Needed: the small gear between a stepper motor and the pan gear of a robot's camera. Heights are from the top of the plate that carries the motor.

- Mates with a brass spur gear of 72 teeth, module 1, 20 degrees, whose teeth lie from 10 to 17 mm up. Centre distance 48 mm.
- The motor's shaft is 8 mm across with a flat 3 mm from its axis, and ends 17 mm up.
- Must fit between the plate and the top of the shaft.
- Torque 1.7 N m at most, in both directions, with little play so that the picture stays steady.
- Must come off the shaft for service.
- Greased, damp air, slow turning.
- 120 a year.

A centre distance of 48 mm with 72 teeth of module 1 leaves 24 teeth, a ratio of 3:1. The teeth are hobbed over a 7 mm face, the same as the mating gear's, with 0.1 mm taken off their thickness for backlash.

At 1.7 N m the tooth force is 1.7 / 0.012 = 140 N, and bending is about 140 / (7 × 1 × 0.34) = 59 MPa. Stainless 303 carries that, doesn't rust in damp air, and runs well against brass.

The hub points down to the motor, into the 10 mm under the teeth. It is 19 mm across, below the tooth roots, so the hob runs out freely. The whole gear is 16 mm long and stays 1 mm off the plate. An M4 set screw in the hub presses on the shaft's flat, and the bore is 8.02 mm for a close sliding fit.

The part in FreeCAD (millimetres):

```python
"""Camera pinion, drawn upside down: z = 0 is its toothed end, 17 mm above the motor's plate, and z runs down to the motor."""

import math
import FreeCAD as App
import Part
from FreeCAD import Vector


def polar(radius, angle):
    return Vector(radius * math.cos(math.radians(angle)), radius * math.sin(math.radians(angle)), 0)


PAN_BEARING_Z = (92, 110)
PINION_TEETH = 24
GEAR_Z = 76
GEAR_FACE = 7
SPUR_BACKLASH = 0.1
PINION_HUB_D = 19
GEAR_SCREW_Z = GEAR_FACE + 4
STEPPER_SHAFT_D = 8


def gear_outline(module, teeth, backlash):
    """Involute teeth of 20 degrees, with a tooth on +x."""
    pitch_r, pressure = module * teeth / 2, math.radians(20)
    base, root, tip = pitch_r * math.cos(pressure), pitch_r - 1.25 * module, pitch_r + module

    def half_tooth(r):
        roll = math.acos(min(base / r, 1))
        return math.degrees((math.pi * module / 2 - backlash) / (2 * pitch_r) + math.tan(pressure) - pressure - math.tan(roll) + roll)

    edges = []
    for k in range(teeth):
        rise, fall = ([polar(r, 360 * k / teeth + s * half_tooth(r)) for r in (root, pitch_r, tip)] for s in (-1, 1))
        edges += [
            Part.Arc(*rise).toShape(),
            Part.LineSegment(rise[2], fall[2]).toShape(),
            Part.Arc(*fall[::-1]).toShape(),
            Part.LineSegment(fall[0], polar(root, 360 * (k + 1) / teeth - half_tooth(root))).toShape(),
        ]
    return Part.Face(Part.Wire(edges))


def spur_gear(teeth, shaft_d, hub_d):
    length, bore = PAN_BEARING_Z[0] - GEAR_Z, shaft_d + 0.02
    gear = gear_outline(1, teeth, SPUR_BACKLASH).extrude(Vector(0, 0, GEAR_FACE))
    hub = Part.makeCylinder(hub_d / 2, length - GEAR_FACE, Vector(0, 0, GEAR_FACE))
    hub = hub.makeChamfer(2, [e for e in hub.Edges if abs(e.CenterOfMass.z - length) < 0.01])
    blank = gear.fuse(hub).removeSplitter()
    return blank.cut(Part.makeCylinder(bore / 2, length + 2, Vector(0, 0, -1)))


pinion = spur_gear(PINION_TEETH, STEPPER_SHAFT_D, PINION_HUB_D)
screw_hole = Part.makeCylinder(4 / 2, PINION_HUB_D / 2 + 1, Vector(0, 0, GEAR_SCREW_Z), Vector(1, 0, 0))

result = pinion.cut(screw_hole).removeSplitter()
Part.show(result)
```
